This small screw squeezes a piezo stack lengthwise and then serves as one of its two end pivots.

It runs in an M2.5 × 0.25 thread through a steel link 3 mm thick. On the inner side, a hardened ball nose of 1.5 mm radius on the stack's cap must centre itself on the screw and be free to tilt. The screw is turned from the outer side, with the nose already resting on it, until the stack carries 100 N; that takes about 0.03 mm past touching. In service the thrust rises to about 200 N. Nothing should stand out behind the link. Indoor air, dry. We need 500 a year.

A ball needs a seat that centres it without gripping it. The inner end therefore has a 120° conical cup, 1.8 mm across. The ball, 1.5 mm in radius, touches it on a circle 1.5 mm in diameter, safely inside the rim, and can still tilt.

The screw is 3 mm long, so it fills the link's thread and ends flush. With 0.25 mm pitch, 0.03 mm is 43° of turn, which a hand can set while watching the load.

A screwdriver slot 1 mm wide and 1 mm deep crosses the outer end. Its round floor has no sharp corners, and about 1.5 mm of solid metal remains between slot and cup.

It is turned from 420 stainless, with cup and thread in one chucking so that the ball sits on the thread's axis. It is then slotted and hardened to 45 HRC to resist the ball's pressure.

The model, in FreeCAD:

```python
"""Preload screw. Its cup, at z = 0, faces the stack; its slot, at z = 3, is turned from the link's outer side."""

from math import radians, tan
import FreeCAD as App
import Part
from FreeCAD import Vector

MOUTH = 0.2
POST_D = 3
SCREW_SLOT_W, SCREW_SLOT_DEPTH = 1, 1  # screwdriver slot with a round floor
CUP_D, CUP_ANGLE = 1.8, 120
CUP_DEPTH = CUP_D / 2 / tan(radians(CUP_ANGLE / 2))
PRESSER_D = 2.5
PRESSER_L = 3


def section(*points):
    """Half section of a turned piece, as (radius, z)."""
    corners = [Vector(x, 0, z) for x, z in points]
    return Part.Face(Part.makePolygon(corners + corners[:1]))


def slotted(shape, z):
    """A screwdriver slot across the end at z."""
    w, y = SCREW_SLOT_W / 2, -POST_D
    floor, top = z - SCREW_SLOT_DEPTH, z + SCREW_SLOT_DEPTH
    left, right = Vector(-w, y, floor + w), Vector(w, y, floor + w)
    arc = Part.Arc(left, Vector(0, y, floor), right).toShape()
    sides = Part.makePolygon([right, Vector(w, y, top), Vector(-w, y, top), left])
    slot = Part.Face(Part.Wire([arc] + sides.Edges))
    return shape.cut(slot.extrude(Vector(0, 2 * POST_D, 0)))


r, c = PRESSER_D / 2, MOUTH
screw = section(
    (0, CUP_DEPTH), (CUP_D / 2, 0), (r - c, 0), (r, c), (r, PRESSER_L), (0, PRESSER_L)
).revolve(Vector(0, 0, 0), Vector(0, 0, 1), 360)
screw = slotted(screw, PRESSER_L)

result = screw
Part.show(result)
```
